Under each motor of a quadcopter a folding leg needs a hinge that also locks it upright. Heights count down from the arm's underside, on the motor's axis. Four M3 x 14 screws on a 19 mm circle come from below, through this part and the 7 mm arm, into threads 4.5 mm deep in the motor.

The leg swings on a 2.97 mm pin, 10.5 mm down. Its tongue is 6 mm thick and 8 wide, and leans 5° outward when standing. It must be held there without noticeable wobble, come free when pulled 6 mm down, and then fold inward by up to 95°. A skidding landing puts 780 N on the pin. The arm's end is 31 mm wide. Plan for 8,000 a year, used outdoors.

With ribs, cheeks and a deep slot, this shape would take long to mill, and 8,000 a year pays for a die, so it is cast in A380 aluminium and painted. The flange is 3 mm thick, which leaves 4 mm of each screw in the motor, and 25 mm across, inside the arm's width.

Two cheeks hang 16.7 mm down and hold the pin. Each is about 2.5 mm thick there, so 780 N bears with roughly 52 MPa. Two 2 mm ribs on each cheek brace it sideways.

Cast faces need draft, and a drafted pocket would let the leg wobble. The casting therefore has only a lead hole, and the pocket is broached to 8.08 x 6.08 mm at the 5° lean, 0.04 mm clear on each side. The pin holes are cut to 3 mm in one line. A slit on the inner side lets the leg fold once it has left the pocket.

CAD program (FreeCAD, mm):

```python
"""Leg bracket."""

import math

import FreeCAD as App
import Part
from FreeCAD import Vector

DRAFT = 1
M3_CLEAR = 3.2
MOTOR_PCD = 19
KNEE_DROP, LEG_SPLAY, FLANGE_W, FLANGE_T = 10.5, 5, 25, 3
CHEEK_TOP, CHEEK_FOOT, RIB_TOP, RIB_FOOT, RIB_FROM, RIB_T = 12.5, 7.6, 12, 6.8, 3.1, 2
TONGUE_W = 6
TONGUE_R = 4
FORK_DEPTH, FORK_BACK, FORK_PLAY, CHEEK_OUT = 6.2, 6.4, 0.04, 5.6
BRACKET_H, POCKET = KNEE_DROP + FORK_DEPTH, (2 * (TONGUE_R + FORK_PLAY), TONGUE_W + 2 * FORK_PLAY)
KNEE_PIN_D = 3
X, Y, Z = Vector(1, 0, 0), Vector(0, 1, 0), Vector(0, 0, 1)


def prism(points, direction):
    """A closed polygon, extruded."""
    return Part.Face(Part.makePolygon(points + points[:1])).extrude(direction)


def circle_of(pcd, count, z):
    angles = [2 * math.pi * k / count for k in range(count)]
    return [Vector(pcd / 2 * math.cos(a), pcd / 2 * math.sin(a), z) for a in angles]


def drafted(xs, half_y, start, end, draft=DRAFT):
    """Feature: a rectangle at one height, extruded to another and narrowed on the way by the mould's draft."""
    x0, x1 = sorted(xs)
    height = abs(end - start)
    inset = height * math.tan(math.radians(draft))
    # A wedge narrows along its own y axis, which is then turned up or down
    body = Part.makeWedge(x0, 0, -half_y, -half_y + inset, x0 + inset,
                          x1, height, half_y, half_y - inset, x1 - inset)
    return body.rotated(Vector(0, 0, 0), X, 90 if end > start else -90).translated(Vector(0, 0, start))


def taper(top, low):
    """The bracket's outline below the flange, seen along y, with its foot corners rounded."""
    half, under, foot = FLANGE_W / 2, -FLANGE_T, -BRACKET_H
    body = prism([Vector(top, -half, under), Vector(low, -half, foot),
                  Vector(-low, -half, foot), Vector(-top, -half, under)], Y * FLANGE_W)
    corners = [e for e in body.Edges
               if abs(e.CenterOfMass.z - foot) < 1e-4 and abs(e.Length - FLANGE_W) < 1e-4]
    return body.makeFillet(1, corners)


def knee_plane():
    """Through the knee pin's middle, with its z axis up the standing leg."""
    return App.Placement(Vector(0, 0, -KNEE_DROP), App.Rotation(Y, -LEG_SPLAY))


def bracket_casting():
    """Hangs from z = 0. The standing leg's tongue is locked between the walls of the pocket; drawn down out of it, the leg folds toward -x.
    A skidding touch-down at 3 g puts 780 N on the pin, 52 MPa in the cheeks."""
    slit, half, under, foot = POCKET[1] / 2, FLANGE_W / 2, -FLANGE_T, -BRACKET_H
    cheek = CHEEK_OUT + (KNEE_DROP - FLANGE_T) * math.tan(math.radians(DRAFT)) - 0.02

    p = drafted((-half, half), cheek, under, foot)
    for s in (1, -1):
        p = p.fuse(drafted((s * RIB_FROM, s * (RIB_FROM + RIB_T)), half, under, foot))
    p = p.removeSplitter()
    p = p.common(taper(CHEEK_TOP, CHEEK_FOOT))
    p = p.common(taper(RIB_TOP, RIB_FOOT).rotated(Vector(0, 0, 0), Z, 90))

    a, b = RIB_FROM + RIB_T + 0.5, cheek + 0.5
    corners = [(half, -b), (half, b), (a, half), (-a, half), (-half, b), (-half, -b), (-a, -half), (a, -half)]
    flange = prism([Vector(x, y, under) for x, y in corners], Z * FLANGE_T)
    flange = flange.makeFillet(1.5, [e for e in flange.Edges if abs(e.CenterOfMass.z - under / 2) < 1e-4])
    p = p.fuse(flange).removeSplitter()

    # The slit for the folded leg, room for two motor screws, and the cored lead for the pocket
    p = p.cut(drafted((-FLANGE_W, -2.5), slit + 0.3, foot, TONGUE_R - KNEE_DROP))
    for s in (1, -1):
        p = p.cut(drafted((s * (FORK_BACK - 0.1), s * FLANGE_W), slit + 0.3, foot, under))
    p = p.cut(drafted((-3.3, 3.3), slit - 0.2, foot, 0, draft=2))
    for spot in circle_of(MOTOR_PCD, 4, under):
        p = p.cut(Part.makeCylinder(M3_CLEAR / 2, FLANGE_T, spot))
    return p.removeSplitter()


knee = knee_plane().toMatrix()
pocket = Part.makeBox(POCKET[0], POCKET[1], 3 * KNEE_DROP,
                      Vector(-POCKET[0] / 2, -POCKET[1] / 2, -KNEE_DROP))
pin = Part.makeCylinder(KNEE_PIN_D / 2, 2 * FLANGE_W, Vector(0, -FLANGE_W, 0), Y)

p = bracket_casting()
p = p.cut(pocket.transformed(knee))  # broached
p = p.cut(pin.transformed(knee))

result = p.removeSplitter()
Part.show(result)
```
